A nesting shopping cart has one of these at each rear corner. It joins rear castor, base, basket and handle. Positions are x forwards from the castor's swivel axis and z above the floor, in mm.

- Foot at z = 160. The castor's socket enters it with a 15.5 mm square spigot, 15 mm long, on a 20 mm square flange.
- A 20 mm square base rail butts on its front at x = 10, from z = 160 to 180.
- The basket's rear wire lies along its front, from (5, 490) to (-134, 960).
- The handle bar's centre is at (-236, 1049). The bar butts on the inner side, held by an M6 screw from outside.
- A plastic cap slides over the top. It needs 58 mm of straight below the bar's centre and has 27 mm of room beyond.
- Load at the bar: 150 N, forwards or down.
- Rain and wash water must run out.
- 40,000 a year, for both sides.

One bent tube can do all four jobs without a joint. I take 20 × 20 × 2 mm S355 square tube: its 16 mm bore accepts the socket's spigot, and its flat sides suit the rail and the bar.

It rises straight to z = 472, then leans back by 16.5° along the basket. Carried on at that lean, it would reach the bar's x only at about z = 1,270, so a second bend lays the top back to 58° from vertical. Both bends have a 90 mm radius. The upper one leaves 60 mm straight below the bar, enough for the cap, and the tube ends 18 mm beyond the bar.

With the foot held, 150 N at the bar gives 131 Nm, or 230 MPa at the drain hole, against a yield of 355.

The 6 mm drain reaches 2 mm below the spigot's top, so no puddle stays. The 6.6 mm screw hole crosses both walls, which makes left and right the same piece. The tube is sawn, bent, drilled in a jig and zinc plated after welding.

The model, in OpenSCAD:

```openscad
// Upright. One piece for both sides: the handle screw crosses both walls

$fn = 96;

TUBE = 20;
TUBE_R = 3;
TUBE_WALL = 2;
DRAIN = 6;
RAIL_Z = 170;
KNEE_Z = 472;
NECK_Z = 999;
LEAN = 16.5;
GRIP_LEAN = 58;
UPRIGHT_R = 90;
SOCKET_LENGTH = 18;
SOCKET_FLANGE = 3;
BAR_FROM_NECK = 94;
UPRIGHT_END = 18;
SCREW_HOLE = 6.6;

BEND_STEP = 2; // degrees
CORNER_STEPS = 8;
eps = 0.01;

// The [x, z] point at a distance up a line that leans back.
function along(point, lean, distance) =
    point + distance * [-sin(lean), cos(lean)];

FOOT_Z = RAIL_Z - TUBE / 2;
KNEE = [0, KNEE_Z];
NECK = [(KNEE_Z - NECK_Z) * tan(LEAN), NECK_Z];
GRIP = along(NECK, GRIP_LEAN, BAR_FROM_NECK);
UPRIGHT_DRAIN = [-TUBE / 2, 0, FOOT_Z + SOCKET_LENGTH - SOCKET_FLANGE + 1];

// Stations of the path are [[x, z], lean].
function bend(corner, from, to) =
    let (
        // distance from the corner to the ends of its bend
        reach = UPRIGHT_R * tan((to - from) / 2),
        center = along(corner, from, -reach) - UPRIGHT_R * [cos(from), sin(from)],
        steps = ceil((to - from) / BEND_STEP)
    )
    [for (i = [0 : steps])
        let (a = from + (to - from) * i / steps)
        [center + UPRIGHT_R * [cos(a), sin(a)], a]];

function upright_path(overrun) = concat(
    [[along([0, FOOT_Z], 0, -overrun), 0]],
    bend(KNEE, 0, LEAN),
    bend(NECK, LEAN, GRIP_LEAN),
    [[along(GRIP, GRIP_LEAN, UPRIGHT_END + overrun), GRIP_LEAN]]
);

function rounded_square(size, radius) =
    let (c = size / 2 - radius)
    [for (corner = [[c, c, 0], [-c, c, 90], [-c, -c, 180], [c, -c, 270]])
        for (i = [0 : CORNER_STEPS])
            let (a = corner[2] + 90 * i / CORNER_STEPS)
            [corner[0] + radius * cos(a), corner[1] + radius * sin(a)]];

module bent_bar(size, radius, overrun = 0) {
    section = rounded_square(size, radius);
    path = upright_path(overrun);
    n = len(section);
    last = len(path) - 1;
    top = last * n;

    // Triangles stay flat whatever the rounding of their points.
    polyhedron(
        points = [
            for (station = path) for (p = section)
                [station[0][0] + p[0] * cos(station[1]),
                 p[1],
                 station[0][1] + p[0] * sin(station[1])]
        ],
        faces = concat(
            [for (i = [1 : n - 2]) [0, i, i + 1]],
            [for (s = [0 : last - 1]) for (i = [0 : n - 1])
                let (
                    j = (i + 1) % n,
                    a = s * n + i,
                    b = a + n,
                    d = s * n + j,
                    c = d + n
                )
                for (triangle = [[a, b, c], [a, c, d]]) triangle],
            [for (i = [1 : n - 2]) [top, top + i + 1, top + i]]
        ),
        convexity = 6
    );
}

module screw_hole() {
    translate([GRIP[0], 0, GRIP[1]])
        rotate([90, 0, 0])
            cylinder(d = SCREW_HOLE, h = 2 * TUBE, center = true);
}

module drain() {
    translate(UPRIGHT_DRAIN - [eps, 0, 0])
        rotate([0, 90, 0])
            cylinder(d = DRAIN, h = TUBE / 2 + eps);
}

difference() {
    bent_bar(TUBE, TUBE_R);
    bent_bar(TUBE - 2 * TUBE_WALL, TUBE_R - TUBE_WALL, overrun = eps);
    screw_hole();
    drain();
}
```
